- Palm-side half of the middle segment of a robot finger. 20,000 a year.
- Datum: centre of the lower joint; z along the finger, x toward the palm. The upper joint is at z = 30.5.
- The back half meets it at x = 0: 18.5 mm wide below, 17.5 above, z = 0.5 to 30. It brings two pegs, 1.7 across and 2 long, at y = ±3.2, z = 15.25, and ridges for an ultrasonic weld.
- Each joint is a rubber link, 14.4 wide, with a 2.5 neck and a 5.8 x 5.8 head in the segment, centred 5.6 from the joint. Round the middle of each head runs a ridge, 2.2 wide and up to 0.8 proud, which snaps into the segment and keeps the link from sliding out. Links are fitted from the side: the lower from -y, the upper from +y.
- From straight, the lower joint turns 94.5° and the upper 69.5°. The neighbours' ends slope away at 47° (below) and 51° (above).
- A 0.6 mm line arrives at x = 7.5 and leaves for x = 4.5. It pulls up to 32 N.
- Indoor use by pupils.

The joints' turn sets the ends. Below, 94.5° less the neighbour's 47° leaves 47.5°, so I bevel this end at 49°. Above, 36° is more than enough.

It is a hollow ABS moulding with 1.6 mm walls, drawn toward the palm; the flanks lean 5° for release. The seam cuts through the link heads, so each half forms half of a keyhole. The lower keyhole opens to -y and the upper to +y, with slanted lips to start the rubber. The seats are 0.3 mm tighter than the heads.

The line bends round two lips of 1.2 mm radius, so that 32 N does not drag it over an edge. They hold it at x = 7.7 and 5.5, within 1 mm of its neighbours' heights. Two long ribs, 2.2 mm apart, guide a threading wire from one lip to the other. The ridges on the links' heads snap in between the same ribs, which keeps the links in their open-sided keyholes. The peg holes are 1.8 mm across and 2.5 deep, so the pegs locate the halves and never bottom before the weld closes.

The part in build123d (millimetres):

```python
"""Middle pad."""

import math
from collections import namedtuple
from functools import cache
from build123d import *

PALM, BACK = 1, -1  # the two sides of a seam
LOWER, UPPER = 0, 1
Segment = namedtuple("Segment", "length width back front bevel corner lip links")
SEGMENTS = {
    "short root": Segment(29, (18.5, 18), (10, 6.5), (11.2, 10.4), (52, 47), 4, (9.6, 9), ("Knuckle link", "Finger link")),
    "long root": Segment(42, (18.5, 18), (10.5, 6.5), (11.2, 10.4), (52, 47), 4, (9.6, 9), ("Knuckle link", "Finger link")),
    "middle": Segment(30.5, (18.5, 17.5), (6, 5.2), (12.3, 8.4), (49, 36), 4, (9.2, 7), ("Finger link", "Finger link")),
    "fingertip": Segment(24.5, (18.5, 14.5), (5.4, 5.8), (8, 5.8), (51, 45), 4.4, (6,), ("Finger link",)),
    "thumb root": Segment(36.5, (24.5, 18), (7.5, 6.5), (8.6, 9.2), (57, 36), 6, (4.8, 5.1), ("Thumb base link", "Thumb link")),
    "thumb tip": Segment(29, (24, 18), (6.5, 6), (9.5, 8), (40, 42), 6.5, (5.1,), ("Thumb link",)),
}
TIPS = {"fingertip": (3.2, 19.3), "thumb tip": (4.2, 23.2)}  # x and z of the seat of the tendon's bead
BEVEL_X = 1.3
JOINT_GAP = 0.5
BACK_END = {"finger": 5, "thumb": 14}  # slope of the segments' ends behind the seam
SEGMENT_WALL, SEGMENT_END_WALL, BACK_EDGE_R = 1.6, 2, 3.2
SEGMENT_RIB, CHANNEL, SEAT_RIB_Y, SEAT_RIB_L = 1, 2.2, 4.9, 10.2  # two long ribs make a channel for the threading wire
PEG_Y, PEG_BOSS, PEG, PEG_L = 3.2, 3.7, 1.7, 2
DIRECTOR = 0.3  # height of the 90 degree ridges that melt in the ultrasonic welds
LINE_SLOT, LIP_R, LIP_LAND = 1.6, 1.2, 0.2
PAD_RIDGES, RIDGES_FROM, RIDGE_PITCH, RIDGE_W, RIDGE_DEPTH, RIDGES_END_X = 8, 9.5, 1.3, 0.6, 0.25, 2.5
TIP_SCOOP = (2.1, 21.5, 1)  # x and z of its corner, and its radius
Link = namedtuple("Link", "width neck flare head reach rest preload barbs")
LINKS = {
    "Knuckle link": Link(14.4, 2.4, (13, 0), (7.4, 5.8), (7.1, 5.6), 5, 13, (UPPER,)),
    "Finger link": Link(14.4, 2.5, (0, 0), (5.8, 5.8), (5.6, 5.6), 9.5, 0, (LOWER, UPPER)),
    "Thumb base link": Link(12.5, 2.5, (0, 0), (5.8, 5.8), (5.6, 6.1), 0, 8, (UPPER,)),
    "Thumb link": Link(12.5, 2.8, (0, 0), (5.8, 5.8), (5.6, 5.6), 0, 0, (LOWER, UPPER)),
}
HEAD_H = 5.8
HEAD_R = 1.8
NECK_FILLET = 1.2
SQUEEZE = 0.3
LINE_D = 0.6
BEAD_D = 2.6


def tan(degrees):
    return math.tan(math.radians(degrees))


def spot(place, *point):
    return (place * Pos(*point)).position


def prism(outline, plane, start, end):
    """A face or a polygon in that plane, drawn out along its normal."""
    face = outline if isinstance(outline, Face) else Face(Wire.make_polygon([(*p, 0) for p in outline]))
    return Solid.extrude(plane.offset(start) * face, plane.z_dir * (end - start))


def rounded(length, width, r, at=(0, 0)):
    face = Face.make_rect(length, width)
    return Pos(*at) * face.fillet_2d(r, face.vertices())


def taper(free, root, d, draft=0.6):
    """A boss or a core pin, d across at its free end."""
    way = Vector(root) - Vector(free)
    return Solid.make_cone(d / 2, d / 2 + way.length * tan(draft), way.length, Plane(free, z_dir=way))


def post(y, z, x_free, x_root, d, draft=0.6):
    return taper((x_free, y, z), (x_root, y, z), d, draft)


def rib(y0, y1, z0, z1, x_free, x_root, draft=0.6):
    more = abs(x_root - x_free) * tan(draft)
    return Solid.make_loft([Wire.make_polygon([(x, y0 - m, z0 - m), (x, y1 + m, z0 - m), (x, y1 + m, z1 + m), (x, y0 - m, z1 + m)])
                            for x, m in ((x_free, 0), (x_root, more))], True)


@cache
def link_outline(name, seat=False):
    """Two heads on a neck, as moulded. Their seats are straight, and squeeze them by twice the moulds' scatter."""
    link, squeeze = LINKS[name], SQUEEZE * seat
    ends = (Rot(0, 0, 180), Rot(0, 0, 0)) if seat else (Rot(0, 0, 180 - link.preload), Rot(0, 0, -link.rest))
    roots = [[tuple(spot(end, side * (link.neck / 2 + reach * tan(flare)), reach))[:2] for side in (1, -1)] for end, reach, flare in zip(ends, link.reach, link.flare)]
    with BuildSketch() as outline:
        Polygon((link.neck / 2, 0), *roots[UPPER], (-link.neck / 2, 0), *roots[LOWER], align=None)
        for end, head, reach in zip(ends, link.head, link.reach):
            with Locations(end * Pos(0, reach)):
                RectangleRounded(head - squeeze, HEAD_H - squeeze, HEAD_R)
        fillet(outline.vertices().filter_by(lambda v: Vector(v).length < HEAD_H - 0.8), NECK_FILLET - squeeze / 2)
    return outline.face()


def keyhole(name, end):
    """The seat of that link's lower or upper head."""
    with BuildSketch() as outline:
        add(link_outline(name, True))
        with Locations((0, 11 if end == UPPER else -11)):
            Rectangle(20, 24, mode=Mode.INTERSECT)
    return outline.face()


def keyholes(kind):
    """The lower one opens to -y, the upper one to +y."""
    s = SEGMENTS[kind]
    half = LINKS[s.links[LOWER]].width / 2
    return [prism(keyhole(s.links[LOWER], UPPER), Plane.XZ, -half, 14),
            *(Pos(0, 0, s.length) * prism(keyhole(name, LOWER), Plane.XZ, -14, half) for name in s.links[UPPER:])]


def lead_ins(kind):
    """Toward its open side, a keyhole's front lip is cut back on a slant."""
    s = SEGMENTS[kind]
    ends = (Location(), Pos(0, 0, s.length) * Rot(180, 0, 0))
    tools = []
    for end, name, width, head in zip(ends, s.links, s.width, (UPPER, LOWER)):
        link, y = LINKS[name], s.corner + 0.5 - width / 2
        x0, x1 = link.neck / 2 - SQUEEZE, (link.head[head] - SQUEEZE) / 2 - 0.05
        tools.append(end * prism([(-1, y), (x0, y), (x1, y + x0 - x1), (x1, -14), (-1, -14)], Plane.XY, -1, link.reach[head]))
    return tools


def lip_places(kind):
    """The centres of the lips at a segment's bevels; each has its joint toward -z."""
    s = SEGMENTS[kind]
    return [end * Pos(x, 0, JOINT_GAP + (x - BEVEL_X) * tan(angle) + LIP_LAND + LIP_R)
            for end, x, angle in zip((Location(), Pos(0, 0, s.length) * Rot(180, 0, 0)), s.lip, s.bevel)]


@cache
def lip(width):
    """The tendon runs behind its round nose; a ramp leads the threading wire there."""
    with BuildPart() as bar:
        with BuildSketch(Plane.XZ):
            profile = Polygon((-LIP_R, -LIP_R), (8, -LIP_R), (8, 8 + 2 * LIP_R), (-LIP_R, LIP_R), align=None)
            fillet(profile.vertices().group_by(Axis.X)[0], LIP_R)
        extrude(amount=width / 2, both=True)
    return bar.part


def line_slot(length, depth, out):
    """The opening before a lip, in the lip's frame."""
    return Solid.extrude_taper(Plane.YZ.offset(-depth) * rounded(LINE_SLOT, length + LIP_R, 0.6, (0, (LIP_R - length) / 2)), (depth + out, 0, 0), 0.6)


def line_slots(kind):
    return [place * line_slot(LIP_R + LIP_LAND + (LIP_R + 2 * LINE_D) * tan(angle), place.position.X, LIP_LAND)
            for place, angle in zip(lip_places(kind), SEGMENTS[kind].bevel)]


@cache
def segment_body(kind, side, share):
    """Half a segment's outside (share 0), its room (1), or the surface between them."""
    s = SEGMENTS[kind]
    wall, past = share * SEGMENT_WALL, -side * (3 + share)
    low, high = JOINT_GAP + share * SEGMENT_END_WALL, s.length - JOINT_GAP - share * SEGMENT_END_WALL
    depth, flank, ends = (s.front, 5, 1) if side == PALM else (s.back, 3, BACK_END["thumb" if kind.startswith("thumb") else "finger"])
    with BuildPart() as body:
        with BuildSketch(Plane.XZ):
            make_face(Wire.make_polygon([(x, z + way * side * x * tan(ends), 0) for x, z, way in
                                         ((past, low, 1), (side * 20, low, 1), (side * 20, high, -1), (past, high, -1))]).edges())
        extrude(amount=20, both=True)
        split(bisect_by=Plane((side * (depth[0] - wall), 0, 0), z_dir=(-side, 0, (depth[1] - depth[0]) / s.length)))
        if side == PALM:
            for z, way, angle in ((0, 1, s.bevel[0]), (s.length, -1, s.bevel[1])):
                split(bisect_by=Plane((BEVEL_X, 0, z + way * JOINT_GAP), z_dir=(-tan(angle), 0, way)).offset(wall))
            fillet(body.edges().filter_by(Axis.Y).filter_by(lambda e: e.center().X > past + 1), s.corner - wall + 0.2)
        for way in (1, -1):
            split(bisect_by=Plane((0, way * (s.width[0] / 2 - wall), 0), z_dir=(-side * tan(flank), -way, (s.width[1] - s.width[0]) / 2 / s.length)))
        if side == PALM:
            flanks = body.faces().sort_by(Axis.Y)
            fillet([e for f in (flanks[0], flanks[-1]) for e in f.edges() if e.center().X > past + 0.1], s.corner - wall)
        else:
            fillet(body.edges().filter_by(lambda e: abs((e % 0.5).X) > 0.9), s.corner - wall)
            fillet(body.faces().sort_by(Axis.X)[0].edges(), BACK_EDGE_R - wall)
    return body.part


def directors(kind):
    """Along the middle of both flanks, but for where a keyhole opens."""
    s = SEGMENTS[kind]
    flank = lambda side, z: Vector(0, side * (s.width[0] + (s.width[1] - s.width[0]) * z / s.length - SEGMENT_WALL) / 2, z)
    ridges = [(flank(1, s.corner + 1), flank(1, s.length - (s.corner + 1 if kind in TIPS else SEAT_RIB_L))),
              (flank(-1, SEAT_RIB_L), flank(-1, s.length - s.corner - 1))]
    return [prism([(0, -DIRECTOR), (DIRECTOR, 0), (0, DIRECTOR)], Plane(a, (1, 0, 0), b - a), 0, (b - a).length) for a, b in ridges]


def pad_grooves():
    """They cross the fingertip's pad and run round its flanks, where they thin out toward the seam."""
    s = SEGMENTS["fingertip"]
    wedge = prism([(RIDGES_END_X, -RIDGE_W / 4), (s.front[0], -RIDGE_W / 2), (s.front[0], RIDGE_W / 2), (RIDGES_END_X, RIDGE_W / 4)], Plane.XZ, -12, 12)
    return [Pos(0, 0, RIDGES_FROM + k * RIDGE_PITCH) * wedge - segment_body("fingertip", PALM, RIDGE_DEPTH / SEGMENT_WALL) for k in range(PAD_RIDGES)]


def tip_scoop():
    """A step across the fingertip, round the pocket of its knot."""
    x, z, r = TIP_SCOOP
    return prism(rounded(10, 10, r, (x + 5, z + 5)), Plane.XZ, -12, 12)


def tip_notch(kind):
    """A pocket for the bead and its knot, and a slit through its floor for the tendon."""
    x, z = TIPS[kind]
    r = BEAD_D / 2 + 0.15
    return [Solid.make_box(12, 2 * r, 8, Plane((x - r, -r, z))), Solid.make_box(12, 1, 3, Plane((x - 0.5, -0.5, z - 2.2)))]


kind = "middle"
side = PALM

s = SEGMENTS[kind]
pegs = [(way * PEG_Y, s.length / 2) for way in (-1, 1)]
ribs = [((CHANNEL + SEGMENT_RIB) / 2, -1, s.length + 1), (SEAT_RIB_Y, -1, SEAT_RIB_L), (SEAT_RIB_Y, s.length - SEAT_RIB_L, s.length + 1)]
with BuildPart() as room:
    add(segment_body(kind, side, 1))
    add([rib(way * y - SEGMENT_RIB / 2, way * y + SEGMENT_RIB / 2, z0, z1, -side * 1, side * 14)
         for y, z0, z1 in ribs[:1 + len(s.links)] for way in (-1, 1)], mode=Mode.SUBTRACT)
    add([post(y, z, -side * 1, side * 14, PEG_BOSS) for y, z in pegs], mode=Mode.SUBTRACT)
    if side == PALM:
        add(line_slots(kind))
        add([place * lip(CHANNEL + SEGMENT_RIB) for place in lip_places(kind)], mode=Mode.SUBTRACT)
        if kind in TIPS:
            add(rib(-BEAD_D, BEAD_D, TIPS[kind][1] - 1.3, s.length, -1, 14), mode=Mode.SUBTRACT)
with BuildPart() as half:
    add(segment_body(kind, side, 0))
    add(room.part, mode=Mode.SUBTRACT)
    split(bisect_by=Plane.YZ, keep=Keep.TOP if side == PALM else Keep.BOTTOM)
    add(keyholes(kind), mode=Mode.SUBTRACT)
    with BuildSketch(Plane.YZ):
        with Locations(*pegs):
            Circle(PEG / 2 + (0.05 if side == PALM else 0))
    if side == BACK:
        extrude(amount=PEG_L)
        chamfer(half.faces().group_by(Axis.X)[-1].edges(), 0.3)
        add(directors(kind))
    else:
        extrude(amount=PEG_L + 0.5, mode=Mode.SUBTRACT)
        add(lead_ins(kind), mode=Mode.SUBTRACT)
        if kind in TIPS:
            add(tip_notch(kind), mode=Mode.SUBTRACT)
        if kind == "fingertip":
            add([*pad_grooves(), tip_scoop()], mode=Mode.SUBTRACT)

result = half.part
```
